- Seals two gas ports between a flow sensor's base and the steel body under it.
- Datum: midpoint between the ports, on the body's top face.
- Ports at ±14 along one line. At each, the body has a sealing edge 4.2 across and the base one 4.8 across. Closed, the faces there are 0.64 apart.
- Two 2.5 dowels stand at ±7 on the same line.
- Room in the base: 6.8 across at the ports, 5.3 round the dowels, and a channel 3 wide between them, 0.94 deep.
- Room in the body: a groove at each port, 0.3 deep, from 2.2 across out to the 4.2 edge.
- Four M3 screws close the joint with about 14.7 kN.
- Nitrogen at up to 34.5 bar or vacuum inside, air outside. Helium must not pass through the seal.
- Used once, then replaced. 3,000 a year for new units.

Rubber lets helium through, so this is soft nickel, cut flat from 0.8 sheet. It is much softer than the steel edges, which sink into it.

Each port gets a ring of 2.5 bore and 6.5 outside. As the screws close, the edges drive the ring's inner half 0.16 down past its outer half. Between them a land 0.3 wide is squeezed from 0.8 to 0.64, or 20%. At 260 N/mm on a 4.5 circle the two rings need about 7.4 kN, roughly half of what the screws give.

A bar 2.4 wide joins the rings, so neither can be left out. Two eyes of 2.65 bore on the bar drop over the dowels and hold the rings central to the edges. Bar and eyes are 0.8 thick in a 0.94 channel, so they take none of the force.

CAD program (OpenSCAD, mm):

```openscad
// Sensor seal, drawn as the closed joint leaves it.
// It is made flat, 0.8 thick all over; the screws press in the steps at the ports.

$fn = 96;

BASE_DOWEL_PITCH = 14;
PORT_RING = [2.5, 6.5];
SEAL_T = 0.8;
SEAL_GAP = 0.64;
WEB = 1.2;
LAND = 0.3;
EYE = [2.65, 5];
SPAN = 28;

eps = 0.01;
lip = SEAL_T - SEAL_GAP;
seal_d = (PORT_RING[0] + PORT_RING[1]) / 2;

module pair(pitch) {
    for (y = [-pitch / 2, pitch / 2])
        translate([0, y, 0]) children();
}

module twin_rings() {
    square([2 * WEB, SPAN], center = true);
    pair(SPAN) circle(d = PORT_RING[1]);
    pair(BASE_DOWEL_PITCH) circle(d = EYE[1]);
}

difference() {
    union() {
        linear_extrude(SEAL_T) twin_rings();

        // inner halves of the rings, driven down into the body's grooves
        pair(SPAN)
            translate([0, 0, -lip])
                cylinder(d = seal_d - LAND, h = lip + SEAL_GAP / 2);
    }

    // hollows that the base's edges press in above them
    pair(SPAN)
        translate([0, 0, SEAL_GAP])
            cylinder(d = seal_d + LAND, h = SEAL_T);

    // ports and dowel eyes
    translate([0, 0, -lip - eps]) {
        pair(SPAN) cylinder(d = PORT_RING[0], h = SEAL_T + lip + 2 * eps);
        pair(BASE_DOWEL_PITCH) cylinder(d = EYE[0], h = SEAL_T + lip + 2 * eps);
    }
}
```
